A robot's hand holds a wrench so that its jaw lies on the tool axis. The fingers therefore have to sit to one side, and this bracket puts them there.

- Datum: the arm's tool face; z outward along the tool axis, x toward the fingers.
- Tool face: four M6 threads on a 50 mm circle at 45°, and a 6 mm dowel hole at x = 25.
- Finger plate: 70 mm wide there, its outer face at x = 79, parallel to the axis. Four M4 threads at y = ±22, z = 28 and 47.
- Camera housing: stands on the bracket, round the tool axis, with M3 screws at x = ±37, y = ±30.
- Worst knock: 100 N along x at the held wrench, z = 195.
- One a year, used outdoors.

Two flat faces at right angles are just what a length of aluminium angle gives. I saw it from 6063-T6 angle, 6 mm thick and 70 wide, and trim the legs to size. No bending or welding can then spoil the right angle.

The long leg lies on the tool face and runs from x = -44 to 85. Its back edge leaves 7 mm beyond the camera's screws, which are tapped into it. The dowel is pressed in and fixes the hand's place at x = 25; the standard's centring recess stays unused. One dowel alone doesn't set the angle: the M6 screws have 0.3 mm of play all round, and the farther pair lies 46 mm from the dowel, so the hand can be clamped up to 0.4° askew either way. At the tool axis, 25 mm from the dowel, that shifts the jaw by less than 0.2 mm.

The short leg stands 55 mm high, with its inner face at x = 79 for the finger plate. Both rows of M4 screws fit on it, the upper one 8 mm from the edge. The knock bends it at its root with 100 N x 189 mm = 18.9 N m. A section of 70 x 6 mm has 420 mm³, so the stress is 45 MPa, and 6 mm is enough.

The part in build123d (millimetres):

```python
"""Gripper angle."""

import math
from build123d import *

CLEAR = {2: 2.4, 2.5: 2.9, 3: 3.4, 4: 4.5, 5: 5.5, 6: 6.6, 8: 9}
PRESS = 0.02
TOOL_PCD = 50
TOOL_PIN = 6
GRIP_W, GRIP_T, GRIP_BACK, GRIP_OFF, GRIP_LEG = 70, 6, -44, 85, 55
GRIP_PLATE_SCREWS = [(y, z) for y in (-22, 22) for z in (28, 47)]
CAMERA_EARS = [(x, y) for x in (-37, 37) for y in (-30, 30)]
DOWN = (Align.CENTER, Align.CENTER, Align.MAX)


def polar(r, angle):
    return r * math.cos(math.radians(angle)), r * math.sin(math.radians(angle))


def circle_of(pcd, count, start=None):
    """Even places on a circle; the first lies half a step from the x axis."""
    return [polar(pcd / 2, (180 / count if start is None else start) + k * 360 / count) for k in range(count)]


def on(z, points, turn=Location()):
    return [Pos(x, y, z) * turn for x, y in points]


def facing(point, way):
    """A place whose z axis points that way."""
    return Plane(point, z_dir=way).location


def block(x, y, z, mode=Mode.ADD):
    with Locations((sum(x) / 2, sum(y) / 2, sum(z) / 2)):
        Box(abs(x[1] - x[0]), abs(y[1] - y[0]), abs(z[1] - z[0]), mode=mode)


def span(size, middle=0):
    return middle - size / 2, middle + size / 2


def drill(places, d, depth):
    with Locations(*places):
        Cylinder(d / 2, depth, align=DOWN, mode=Mode.SUBTRACT)


GRIP_FACE = GRIP_OFF - GRIP_T


def across(x, points, way=1):
    """Places on a face of the gripper that looks along x."""
    return [facing((x, y, z), (way, 0, 0)) for y, z in points]


with BuildPart() as angle:
    block((GRIP_BACK, GRIP_OFF), span(GRIP_W), (0, GRIP_T))
    block((GRIP_FACE, GRIP_OFF), span(GRIP_W), (0, GRIP_LEG))
    drill(on(GRIP_T, circle_of(TOOL_PCD, 4)), CLEAR[6], GRIP_T)
    drill(on(GRIP_T, [(TOOL_PCD / 2, 0)]), TOOL_PIN - PRESS, GRIP_T)
    drill(on(GRIP_T, CAMERA_EARS), 3, GRIP_T)
    drill(across(GRIP_OFF, GRIP_PLATE_SCREWS), CLEAR[4], GRIP_T)

result = angle.part
```
